- Keeps a 12 mm finger off live parts when a cabinet's front door is open. Only three switch faces and two lamps show.
- Datum: cabinet centre line and floor.
- It lies on two uprights' flanges, which reach from x = ±128 in to ±100. At each switch they are cut back to ±117 over a height of 180. At each fixing point a tab 20 high carries them on in to ±88.
- Free height: z = 72 to 1945.
- Fixing points: M5 at x = ±104, z = 130, 820, 1240 and 1890. A toothed washer under each screw's head cuts through the paint and earths the cover.
- Switch faces: 124 square, centred at x = 18, z = 624, 1030 and 1436. Each has a rim 132 square just behind the cover.
- Lamps: 16 mm bodies with 20 mm bezels, at x = -77, z = 810 and 1220.
- Taken off by hand for service; 500 a year.

Both long edges are backed by the uprights, so this can be a flat sheet with no folds. I laser cut it from 1.5 mm DC01 and powder coat it.

The width is set where the flanges are cut back to 117 mm. A cover 242 mm wide reaches 121, so it still laps them by 4 mm there, and it leaves 7 mm to each upright's side for fitting. The height is 1,869 mm, 2 mm short at each end.

The windows are 126 mm square. That leaves 1 mm round each switch face, so small errors of position don't jam the cover. The rim behind is 132 mm square and laps the window by 3 mm a side, which shuts that gap to a finger. Corners have a 5 mm radius. Lamp holes are 16.2 mm. M5 screws get 5.5 mm holes.

The lower lamp has no room to spare. Its nut is 19 mm across flats and 22 mm across corners, so a corner can reach x = -88, just where the flange's tab at z = 820 ends, and jam the cover. So hold that nut with a flat toward the tab, which leaves 1.5 mm, and tighten the joint by turning the lamp from the front.

The model, in FreeCAD:

```python
"""Front cover."""

import FreeCAD as App
import Part
from FreeCAD import Vector

CLEAR = {3: 3.2, 4: 4.5, 5: 5.5, 6: 7, 8: 9, 12: 13}  # holes for screws
DECK_Z = 72
HEADER_Z = 1945
COVER_W = 242
COVER_T = 1.5
COVER_GAP = 2
WINDOW_GAP = 1
COVER_Z, COVER_TOP = DECK_Z + COVER_GAP, HEADER_Z - COVER_GAP
COVER_SCREW_X, COVER_SCREW_ZS = 104, (130, 820, 1240, 1890)
SWITCH_Z, SWITCH_PITCH = 1030, 406
SWITCH_ZS = {"Q1": SWITCH_Z + SWITCH_PITCH, "Q3": SWITCH_Z, "Q2": SWITCH_Z - SWITCH_PITCH}
LAMP_X = -77
LAMP_ZS = (1220, 810)  # the lower lamp's nut is held with a flat toward the flange's tab
LAMP_HOLE = 16.2
FASCIA_X = 18
FASCIA = 124
FASCIA_R = 4
THROUGH = 2500


def holes(shape, spots, d, reach=THROUGH):
    """Round holes that go reach to both sides of the plane."""
    return shape.cut([Part.makeCylinder(d / 2, 2 * reach, Vector(x, y, -reach)) for x, y in spots])


def windows(shape, spots, w, h, r, reach=THROUGH):
    """Rectangular openings that go reach to both sides of the plane."""
    cutters = []
    for x, y in spots:
        opening = Part.makeBox(w, h, 2 * reach, Vector(x - w / 2, y - h / 2, -reach))
        corners = [e for e in opening.Edges if e.BoundBox.ZLength > reach]
        cutters.append(opening.makeFillet(r, corners))
    return shape.cut(cutters)


def cover_blank():
    """A flat sheet whose long edges lie on the uprights' flanges; y is the height above the floor, z points at the door."""
    sheet = Part.makeBox(COVER_W, COVER_TOP - COVER_Z, COVER_T, Vector(-COVER_W / 2, COVER_Z, 0))
    return holes(sheet, [(x, z) for x in (-COVER_SCREW_X, COVER_SCREW_X) for z in COVER_SCREW_ZS], CLEAR[5])


def make_front_cover():
    cover = cover_blank()
    cover = windows(cover, [(FASCIA_X, z) for z in SWITCH_ZS.values()], FASCIA + 2 * WINDOW_GAP, FASCIA + 2 * WINDOW_GAP, r=FASCIA_R + WINDOW_GAP)
    return holes(cover, [(LAMP_X, z) for z in LAMP_ZS], LAMP_HOLE)


result = make_front_cover()
Part.show(result)
```
